This part sits between a reducer's turning output and the robot arm that it carries, centres one on the other, and closes the reducer's grease-filled bore. From the output face as datum, the output is 88 mm across with a 26 mm bore; the arm's milled seat, 90 mm across, lies 5 mm above, with a 30 mm pilot bore 6 mm deep, while the arm's unmachined underside round it lies at 4 mm. Eight M8 screws on a 60 mm circle and an 8 mm dowel at 30 mm radius pass from arm to output. A fixed bearing ring, 113 mm across, surrounds the output 1 mm below its face. On top, a cable guard is held by a central M4 screw that reaches 6.8 mm in. Peak torque is 281 N m; 300 a year.

One turned piece of C45 does the centring and the sealing. A 26 mm plug, 6 mm long, enters the output and carries an O-ring in a groove 1.15 mm deep. A 30 mm pilot enters the arm. Both have 0.04 mm of play.

The arm bears only on an 88 mm land at 5 mm. The rim, 112 mm across, stops at 3.5 mm, so it stays 0.5 mm clear of the arm's unmachined face.

Friction carries the torque. With about 25 kN in each screw, 8 × 25,000 × 0.1 × 0.03 = 600 N m, twice the peak.

Plug and pilot already fix the centre, so the dowel passes through a slot of 8 × 9 mm that points to the axis. It fixes the angle without asking for a close distance from the centre. The M4 thread is blind, so no grease can pass it.

CAD program (OpenSCAD, mm):

```openscad
// Shoulder spacer.

$fn = 96;
eps = 0.01;

screw_clear = 9;  // M8, ISO 273 medium
thread = 4;
thread_pitch = 0.7;  // ISO 261 coarse
thread_core = 3.3;  // tap drill
DRILL_POINT = 140;
PLAY = 0.04;
DOWEL_TRAVEL = 0.5;

// Reducer
output = 88;
output_pcd = 60;
bore = 26;
spacer = 112;
spacer_t = 4;
dowel = 8;

SEAL_GROOVE = [1.15, 2.1];  // depth, width
SEAL_SPIGOT = 6;
SPACER_GLAND = -2.8;
ARM_PILOT = 30;
ARM_PILOT_LONG = 6;
// a spacer bears only on its milled seat in the arm; its rim stays clear of the extruded wall
SEAT_SUNK = 1;
RIM_GAP = 0.5;

plug = (bore - PLAY) / 2;
pilot = (ARM_PILOT - PLAY) / 2;
rim = spacer / 2;
land = output / 2;
step = spacer_t - RIM_GAP;
seat = spacer_t + SEAT_SUNK;

function xy(p) = [p[0], p[1]];
function toward(p, q, size) = xy(p) + size * (xy(q) - xy(p)) / norm(xy(q) - xy(p));

// The points [r, z] of a profile whose corners may carry a third number, their chamfer.
function corners(profile) = let (n = len(profile)) [
    for (k = [0 : n - 1])
        let (p = profile[k], before = profile[(k + n - 1) % n], after = profile[(k + 1) % n])
        each len(p) > 2 ? [toward(p, before, p[2]), toward(p, after, p[2])] : [p]
];

function thread_depth(engaged, pitch) = ceil(2 * (engaged + 1.6 * pitch)) / 2;

// The points of an O-ring groove about height z in a spigot of radius r, from below.
function gland(r, z) = let (deep = SEAL_GROOVE[0], wide = SEAL_GROOVE[1]) [
    [r, z - wide / 2],
    [r - deep, z - wide / 2],
    [r - deep, z + wide / 2],
    [r, z + wide / 2]
];

// Between the reducer's output and the arm: it centres the one on the other and plugs the grease room.
module spacer_body() {
    rotate_extrude($fn = 192)
        polygon(corners([
            [0, -SEAL_SPIGOT],
            [plug, -SEAL_SPIGOT, 0.8],
            each gland(plug, SPACER_GLAND),
            [plug, 0],
            [rim, 0, 0.5],
            [rim, step, 0.5],
            [land, step],
            [land, seat, 0.3],
            [pilot, seat],
            [pilot, seat + ARM_PILOT_LONG, 0.6],
            [0, seat + ARM_PILOT_LONG]
        ]));
}

// A blind thread is drilled three pitches deeper and ends in the drill's point.
module tapped_hole(d, deep, core, pitch) {
    end = deep + 3 * pitch;
    tip = core / 2 / tan(DRILL_POINT / 2);
    rotate_extrude()
        polygon([
            [0, eps],
            [d / 2, eps],
            [d / 2, -deep],
            [core / 2, -deep],
            [core / 2, -end],
            [0, -end - tip]
        ]);
}

module screw_holes() {
    for (k = [0 : 7])
        rotate([0, 0, 22.5 + 45 * k])
            translate([output_pcd / 2, 0, -eps])
                cylinder(d = screw_clear, h = seat + 2 * eps);
}

// plug and pilot centre the spacer, so the dowel passes it in a slot that points to the axis
module spacer_slot() {
    hull()
        for (x = [-DOWEL_TRAVEL, DOWEL_TRAVEL])
            translate([-output_pcd / 2 + x, 0, -eps])
                cylinder(d = dowel, h = seat + 2 * eps);
}

difference() {
    spacer_body();
    screw_holes();
    translate([0, 0, seat + ARM_PILOT_LONG])
        tapped_hole(thread, thread_depth(6.8, thread_pitch), thread_core, thread_pitch);
    spacer_slot();
}
```
